Seal the joint between the open front end of a robot's hull and the flat wall screwed onto it. The robot works in mud and is hosed down.

- The hull's end is a U of 3 mm sheet, 470 mm wide and 158 mm high outside, with 6 mm outer corner radii. The top is open; another seal closes it.
- Flush behind the U's edge lie upright bars, 20 mm wide, in both corners, and a bar 25 mm high along the floor between them. The upright bars end 3 mm above the floor.
- Screwed down, the wall stands 2.5 mm off the hull.
- Clamping screws, from the middle and the underside: M6 at ±222, 14 and 150 mm up; M5 at 0, ±80 and ±160, 21 mm up.
- Two screw heads of 8.5 mm stand behind the wall at ±190, 18 mm up.
- It must stay in place while the wall is fitted. 12 a year.

A 3 mm sheet edge alone is too narrow to seal on, so the gasket also covers the bars behind it. Its sides are 23 mm wide and its foot is 28 mm high.

In the lower corners this is not enough. Under each upright bar a slot 3 mm high and 20 mm wide leads into the hull, and there the gasket has only the sheet edge to seal on. I have asked the hull's designer to have both slots welded full, over their whole 3 by 20 mm, and dressed flush with the edge before the wall is fitted. The gasket already covers them, so it keeps its shape and then lies on unbroken metal from the sheet edge up to the bars.

I cut it from 3 mm EPDM sheet, which stands water and weather. Closing to 2.5 mm squeezes it by 0.5 mm, or 17%. A laser cuts the outline and all holes in one go, so twelve a year need no die.

The clamping screws pass through 6.6 and 5.5 mm holes. The two screw heads get 10 mm holes, since rubber lying over a head would be pinched and hold the wall off.

The U is one piece, so there is no joint in the lower corners, where water stands. It is bonded to the wall before assembly.

The model, in CadQuery:

```python
"""Wall gasket."""

import cadquery as cq

SIDES = (-1, 1)  # left, right
CLEAR = {3: 3.4, 4: 4.5, 5: 5.5, 6: 6.6, 8: 9, 12: 13.5}  # clearance holes
SHEET, BEND_R = 3, 3  # hull, cover and bracket sheet, and its inside radius
HULL_W = 470
FLOOR_Z, RIM_Z = 112, 270
HULL_H = RIM_Z - FLOOR_Z
INSIDE_W = HULL_W - 2 * SHEET
WALL_GASKET_T = 3
BAR_W = 20
BAR_L = 152
BAR_HOLES = 136
BAR_Z = RIM_Z - BAR_L / 2
CORNER_X = (INSIDE_W - BAR_W) / 2
BAR_SCREW_Z = (BAR_Z - BAR_HOLES / 2, BAR_Z + BAR_HOLES / 2)
FLOOR_BAR_L = INSIDE_W - 2 * BAR_W
FLOOR_BAR_H = 25
FLOOR_BAR_SCREWS, HEAD_ROOM = [(80 * k, 133) for k in range(-2, 3)], 10  # x, z; holes for the heads of the lowest cheek screws
WALL_SCREWS = [(s * CORNER_X, z) for s in SIDES for z in BAR_SCREW_Z]
NOSE_W, NOSE_CHEEK_T = 390, 10
CHEEK_SCREW_Z = (130, 215, 255)
CHEEK_SCREWS = [(s * (NOSE_W - NOSE_CHEEK_T) / 2, z) for s in SIDES for z in CHEEK_SCREW_Z]


def wall_plate(thickness, cheek_hole):
    """The front wall with its screw holes; y is the height over the hull's underside."""
    plate = (
        cq.Workplane("XY")
        .box(HULL_W, HULL_H, thickness, centered=(True, False, False))
        .edges("|Z and <Y")
        .fillet(BEND_R + SHEET)
    )
    for d, points in ((CLEAR[6], WALL_SCREWS), (CLEAR[5], FLOOR_BAR_SCREWS), (cheek_hole, CHEEK_SCREWS)):
        holes = (
            cq.Workplane("XY")
            .pushPoints([(x, z - FLOOR_Z) for x, z in points])
            .circle(d / 2)
            .extrude(thickness)
        )
        plate = plate.cut(holes)
    return plate


opening = (
    cq.Workplane("XY")
    .box(FLOOR_BAR_L, 2 * HULL_H, WALL_GASKET_T, centered=(True, False, False))
    .edges("|Z")
    .fillet(3)
    .translate((0, SHEET + FLOOR_BAR_H, 0))
)

result = wall_plate(WALL_GASKET_T, HEAD_ROOM).cut(opening)
```
